We need 30,000 small front wheels a year for a robotic mower that weighs 11 kg. Each runs freely on a stainless pin of 7.85 mm, held between two fork cheeks that are 36.2 mm apart at the hub. The pin lies 40 mm above the ground and the fork's roof 45 mm above the pin. The wheel rolls at 0.34 m/s and is dragged sideways whenever the mower turns. Coming off a kerb, one wheel may take the full 108 N. It works in wet clippings and soil, without grease.

Slow running and light load make a separate bearing unnecessary. PA6 slides on stainless steel without grease, and even on a third of the hub's length 108 N gives only about 1.2 MPa.

The hub is 35.2 mm long, so 1 mm of play remains between the cheeks. The mould parts in the middle of the tread, and the bore opens from 8.0 mm there to 8.35 mm at its ends, which is the draft for the two core pins.

A 30 mm tread spreads the weight on soft ground. It is crowned by 0.8 mm toward its edges, so it scrubs less when the caster swings round. Instead of a solid wheel I use a 3 mm web with six thin ribs on each side. The two sets are turned by 30 degrees, so no rib backs another and the web has no thick spots that would sink.

CAD program (CadQuery, mm):

```python
"""Caster wheel."""

import math
import cadquery as cq

FINE_DRAFT = 0.6  # bosses, ribs and deep pockets
CASTER_R = 40
CASTER_W = 30
STEM_D = 7.85


def tan(angle):
    return math.tan(math.radians(angle))


def ribs(a, b, root, tip, t=1.6):
    """Six drafted ribs from radius a to radius b, t thick at their tips."""
    spread = 2 * (tip - root) * tan(FINE_DRAFT)
    return (
        cq.Workplane("XY", origin=(0, 0, root))
        .polarArray((a + b) / 2, 30, 360, 6)
        .rect(b - a + spread, t + spread)
        .extrude(tip - root, taper=FINE_DRAFT)
    )


CASTER_HUB_HALF = 17.6

w, hub = CASTER_W / 2, CASTER_HUB_HALF
half = [(STEM_D / 2 + 0.25, hub), (6.8, hub), (7.2, 1.5), (CASTER_R - 3.6, 1.5), (CASTER_R - 3.3, w), (CASTER_R - 1.6, w), (CASTER_R - 0.8, w - 0.8)]
wheel = (
    cq.Workplane("XZ")
    .polyline([*half, (CASTER_R, 0), *((x, -z) for x, z in half[::-1]), (STEM_D / 2 + 0.08, 0)])
    .close()
    .revolve(360, (0, 0, 0), (0, 1, 0))
)
upper = ribs(6, CASTER_R - 2.5, 1, w - 2, 1.4)
lower = upper.mirror("XY").rotate((0, 0, 0), (0, 0, 1), 30)

result = wheel.union(upper).union(lower)
```
